Design the hand knob of a jack crank. It spins on an upright 13 mm steel bar and rests on a steel washer, 21 mm outside, whose top face is the datum. A push-on cap nut holds it on the bar: 22 mm across and 7 mm high, its underside 30.3 mm above the datum. The cap has sharp spring teeth and a hard dome, and the palm must not feel it. The user pushes sideways with up to 400 N, often in gloves, for some 95 turns a lift, and may rest 150 N on top. Sun, rain and salt. Production is 30,000 a year, and it should be a low-cost part.

Low cost at this volume points to one injection moulding, in black PP, which needs no coating and runs on the bar without grease.

The centre boss is 30 mm tall, which leaves 0.3 mm of float under the cap, so the knob spins freely. Its bore is 13.3 mm at the top and widens downward for draft. The cap sits in a 26 mm recess, and its top stays 3.7 mm below the knob's 41 mm height, away from the palm.

The head is 58 mm across, with four lobes and 5.5 mm deep finger scoops between them, so that a wet glove can hold it. A solid head would sink and cool slowly, so it is cored from below, with walls of about 3 mm and 2 mm ribs.

The mould parts round the head's widest line, with pockets and bore drawn downward and the recess upward, so it needs no slides.

CAD program (CadQuery, mm):

```python
"""Knob."""

from math import radians, tan
import cadquery as cq

KNOB_D = 58
KNOB_H = 41
HEAD_H = 21
HUB_D = 21
HUB_DRAFT = 3
LOBES, SCOOP_R, SCOOP_DEEP, SCOOP_FLARE, KNOB_FILLET, KNOB_DRAFT = 4, 13, 5.5, 1.5, 1.5, 0.75
POCKET_OUT, POCKET_W, POCKET_R, RIB_T = 25.5, 19, 0.8, 2
RECESS_D, KNOB_WALL, BOSS_D, BOSS_TOP, KNOB_BORE = 26, 3, 19, 30, 13.3
KNOB_NECK, KNOB_EQUATOR = KNOB_H - HEAD_H, KNOB_H - HEAD_H / 2


def slope(angle):
    return tan(radians(angle))


def knob_outside():
    """Hub and head, with a finger scoop between each two lobes; the hub's end lies at z = 0."""
    r, edge = KNOB_D / 2, HEAD_H / 2
    root = (HUB_D / 2 + KNOB_NECK * slope(HUB_DRAFT), KNOB_NECK)
    scoop = (
        cq.Workplane("XZ", origin=(0, 0, KNOB_EQUATOR))
        .moveTo(0, -edge)
        .lineTo(SCOOP_R + SCOOP_FLARE, -edge)
        .threePointArc((SCOOP_R, 0), (SCOOP_R + SCOOP_FLARE, edge))
        .lineTo(0, edge)
        .close()
        .revolve()
    )
    scoops = (
        cq.Workplane("XY")
        .polarArray(r - SCOOP_DEEP + SCOOP_R, 180 / LOBES, 360, LOBES)
        .eachpoint(lambda loc: scoop.val().moved(loc))
    )
    around_root = cq.selectors.BoxSelector(
        (-root[0] - 1, -root[0] - 1, KNOB_NECK - 1),
        (root[0] + 1, root[0] + 1, KNOB_NECK + 1),
        boundingbox=True,
    )
    return (
        cq.Workplane("XZ")
        .moveTo(0, 0)
        .lineTo(HUB_D / 2, 0)
        .lineTo(*root)
        .lineTo(r - edge, KNOB_NECK)
        .threePointArc((r, KNOB_EQUATOR), (r - edge, KNOB_H))
        .lineTo(0, KNOB_H)
        .close()
        .revolve()
        .edges(around_root)
        .fillet(KNOB_FILLET)
        .cut(scoops)
        .edges("%BSPLINE")
        .fillet(KNOB_FILLET)
    )


def knob_recess():
    """The room for the cap nut, open to the top"""
    floor, top = KNOB_NECK + KNOB_WALL, RECESS_D / 2
    return (
        cq.Workplane("XZ")
        .polyline([
            (0, KNOB_H),
            (0, BOSS_TOP),
            (BOSS_D / 2, BOSS_TOP),
            (BOSS_D / 2 + (BOSS_TOP - floor) * slope(KNOB_DRAFT), floor),
            (top - (KNOB_H - floor) * slope(KNOB_DRAFT), floor),
            (top, KNOB_H),
        ])
        .close()
        .revolve()
        .faces("<Z")
        .edges("%CIRCLE")
        .fillet(POCKET_R)
    )


def knob_pockets(z):
    """The pockets' outlines at height z: one under a lobe, and a slot behind a scoop."""
    inset = (z - KNOB_NECK) * slope(KNOB_DRAFT)
    lobe = (
        cq.Sketch()
        .circle(POCKET_OUT - inset)
        .circle(RECESS_D / 2 + KNOB_WALL + inset, mode="s")
        .push([(0, KNOB_D / 2)])
        .rect(POCKET_W - 2 * inset, KNOB_D, mode="i")
        .reset()
        .vertices()
        .fillet(POCKET_R)
    )
    corner = POCKET_W / 2 + RIB_T + inset
    slot = (
        cq.Sketch()
        .circle(KNOB_D / 2 - SCOOP_DEEP - KNOB_WALL - inset)
        .push([(corner + KNOB_D / 2, corner + KNOB_D / 2)])
        .rect(KNOB_D, KNOB_D, mode="i")
        .reset()
        .vertices()
        .fillet(POCKET_R)
    )
    height = cq.Location(cq.Vector(0, 0, z))
    return lobe.moved(height), slot.moved(height)


def knob_cores():
    """The pockets, which end one wall under the head's skin, and the bore."""
    room = (
        cq.Workplane("XY")
        .circle(KNOB_D / 2 - KNOB_WALL)
        .extrude(KNOB_H - KNOB_WALL)
        .faces(">Z")
        .edges()
        .fillet(HEAD_H / 2 - KNOB_WALL)
    )
    cores = (
        cq.Workplane("XZ")
        .polyline([
            (0, 0),
            (KNOB_BORE / 2 + BOSS_TOP * slope(0.5), 0),
            (KNOB_BORE / 2, BOSS_TOP),
            (0, BOSS_TOP),
        ])
        .close()
        .revolve()
    )
    for mouth, end in zip(knob_pockets(KNOB_NECK - 1), knob_pockets(KNOB_H)):
        pocket = cq.Workplane("XY").placeSketch(mouth, end).loft(ruled=True).intersect(room)
        for i in range(LOBES):
            cores = cores.union(pocket.rotate((0, 0, 0), (0, 0, 1), i * 360 / LOBES))
    return cores


result = knob_outside().cut(knob_recess()).cut(knob_cores())
```
